A leaf spring in a prosthetic leg swings on this rod at every step.

- The rod lies in a fork with two ears. Their inner faces are 28.4 mm apart, their outer faces 37 mm, and their holes are 6 mm.
- Between them it carries two plastic bushes of 6 mm bore, each 8 mm long, with outer faces 28 mm apart.
- The spring pushes with 1,000 N at each step and 1,500 N at full stroke, and turns by 17 degrees.
- The rod must not wander out sideways. Washers of 7 mm outside and 3.2 mm bore are to bear on the ears.
- A technician must be able to draw it out to either side with hand tools.
- Rain, sweat and grit, with no grease.
- 400 a year.

To come out either way the rod has to be plain, so both ends get an M3 thread, and a screw with a washer closes each. Both screws go in with medium-strength locking compound, because the swing would work them loose; two hex keys, one in each end, still undo them, where a single one could just spin the rod. It is 36.8 mm long, 0.2 less than the fork, so the washers bear on the ears and not on the rod.

The diameter is 5.97 mm, which slides into the holes by hand. Half the load acts between the middle of an ear and the middle of a bush, 6.35 mm apart. At full stroke, 750 × 6.35 on the section hollowed by the thread, 19.5 mm³, gives 244 MPa. Stainless 420 carries that, resists sweat, and takes the ground surface that dry plastic bushes need. It is turned from bar, hardened and then ground, because soft 420 rusts in sweat. The threads are 10 mm deep, and the middle of the rod stays solid.

CAD program (FreeCAD, mm):

```python
"""Lower rod."""

import FreeCAD as App
import Part
from FreeCAD import Vector

FINE_EDGE = 0.3
TINE_FLAT = 18.5
ROD_D, ROD_PLAY, ROD_SHORT, ROD_TAP, ROD_DRILL = 6, 0.03, 0.2, 10, 13
ROD_THREADS = (4, 3)  # M4 is for another rod; this one has M3 at both ends
TAP_DRILL = {3: 2.5, 4: 3.3, 5: 4.2, 6: 5, 8: 6.8}
span = 2 * TINE_FLAT
thread = ROD_THREADS[1]

half = (span - ROD_SHORT) / 2
part = Part.makeCylinder((ROD_D - ROD_PLAY) / 2, 2 * half, Vector(0, 0, -half))
part = part.makeChamfer(FINE_EDGE, [e for e in part.Edges if isinstance(e.Curve, Part.Circle)])
for side in (1, -1):
    end = Vector(0, 0, side * half)
    inward = Vector(0, 0, -side)
    part = part.cut(Part.makeCylinder(thread / 2, ROD_TAP, end, inward))
    part = part.cut(Part.makeCylinder(TAP_DRILL[thread] / 2, ROD_DRILL, end, inward))

result = part
Part.show(result)
```
